- The level part of a transporter's lifting hook, on which the lug of a flight bar rests.
- Datum: centre line of the upright that carries it, a tube 50 mm thick in the arm's direction and 100 mm wide, with 6 mm walls. The two are welded at a corner.
- A locating cone stands on top, 115 mm from the datum. Its spigot is 15.8 mm in diameter and 6 mm long, and is welded in.
- A 5 mm plastic liner covers the top, held by M6 countersunk screws 65 and 160 mm out.
- The outer end is closed by a welded 6 mm cap. Uprights of the flight bar pass 225 mm from the datum.
- Lug load at the cone: 2.5 kN, or 15 kN when a bar snags.
- Splashed with plating liquids. Yearly need: 40.

S235 tube, 100 mm wide, 50 mm high and 6 mm in the wall, gives the lug a broad flat seat and matches the upright. A 45° mitre therefore joins the two wall to wall and leaves no open end.

The worst bending is at the upright's face, 90 mm from the cone. A 15 kN snag gives 1.35 kN m there and about 58 MPa; normal work gives under 10 MPa.

The arm reaches 179 mm from the datum. With its cap that makes 185 mm, so a flight bar's upright passes 40 mm clear. The outer liner screw still has 19 mm of tube beyond it.

Only the top wall is drilled: 16 mm for the cone's spigot, which is as long as the wall is thick, and two tapped M6 holes. The lower wall stays whole. The tube is sawn, drilled, welded and then painted.

The model, in build123d:

```python
"""Hook arm."""

from build123d import *

HOOK_X = 1125
HOOK_TIP = 1304
HOOK_W = 100
HOOK_H = 50
HOOK_WALL = 6
CONE_X = 1240
CONE_SPIGOT = 16
LINER_SCREWS = (1190, 1285)
UP = (0, 0, 1)


def facing(point, way, x_dir=None):
    """A place whose z axis points that way."""
    return Plane(point, x_dir=x_dir, z_dir=way).location


def drill(d, points, way=UP, reach=100):
    """Holes that reach so far to both sides of their points."""
    with Locations(*[facing(point, way) for point in points]):
        Cylinder(d / 2, 2 * reach, mode=Mode.SUBTRACT)


def tube_section(plane, w, h, wall):
    """EN 10219 hollow section."""
    with BuildSketch(plane, mode=Mode.PRIVATE) as section:
        RectangleRounded(w, h, 2 * wall)
        RectangleRounded(w - 2 * wall, h - 2 * wall, wall, mode=Mode.SUBTRACT)
    return section.sketch


with BuildPart() as arm:
    extrude(tube_section(Plane.YZ.offset(-HOOK_H), HOOK_W, HOOK_H, HOOK_WALL), amount=HOOK_H + HOOK_TIP - HOOK_X)
    split(bisect_by=Plane((0, 0, 0), z_dir=(1, 0, -1)))
    drill(CONE_SPIGOT, [(CONE_X - HOOK_X, 0, HOOK_H / 2)], reach=10)
    drill(6, [(x - HOOK_X, 0, HOOK_H / 2) for x in LINER_SCREWS], reach=10)

result = arm.part
```
